A gear that turns a robot's load table must be kept from working up its upright shaft. The gear has a 20 mm bore and, at the top, a recess 30 mm across and 7.5 mm deep; the shaft ends 0.5 mm below the recess floor and has a central M8 thread. An M8 button-head screw, its head 14 mm wide and 4.4 mm high, is available. Nothing may stand above the gear's top face. The gear has straight teeth and its weight rests on a shoulder of the shaft, so only vibration loads the retainer along the axis. 300 a year.

A plain washer does this job. It must overlap the gear's 20 mm bore, fit in the 30 mm recess and leave room for the screw head, so I choose 28 mm across and 2.5 mm thick. That gives 4 mm of overlap all round and 1 mm of play to the recess wall. Cap and head together are nominally 6.9 mm high, 0.6 mm less than the 7.5 mm recess. A 3 mm cap would leave only 0.1 mm, and hot-rolled sheet of that thickness may be about 0.2 mm over, which would put the head 0.1 mm above the gear's top face.

Because the shaft stops 0.5 mm short, the screw clamps the cap on the gear and not on the shaft's end, which takes up any axial play.

The hole is 9 mm, normal clearance for M8. Laser cutting from S355 sheet gives the finished shape without a tool; tumbling removes the burr and zinc plating keeps off rust.

The part in build123d (millimetres):

```python
"""Pin cap."""

from build123d import *

CLEARANCE = {3: 3.4, 4: 4.5, 5: 5.5, 6: 6.6, 8: 9, 10: 11}  # ISO 273
CAP_D, CAP_T = 28, 2.5  # holds the pinion on its shaft


def disc(d, at=(0, 0)):
    return Face(Wire.make_circle(d / 2, Plane((*at, 0))))


def pad(sketch, start, stop, plane=Plane.XY, mode=Mode.ADD):
    """Extrudes one sketch or several from start to stop along the plane's normal."""
    faces = [plane.offset(start) * face for face in (sketch if isinstance(sketch, list) else [sketch])]
    extrude(faces, amount=abs(stop - start), dir=plane.z_dir * (1 if stop > start else -1), mode=mode)


def pocket(sketch, start, stop, plane=Plane.XY):
    pad(sketch, start, stop, plane, Mode.SUBTRACT)


def holes(points, d, start, stop, plane=Plane.XY):
    pocket([disc(d, point) for point in points], start, stop, plane)


with BuildPart() as part:
    pad(disc(CAP_D), 0, CAP_T)
    holes([(0, 0)], CLEARANCE[8], 0, CAP_T)

result = part.part
```
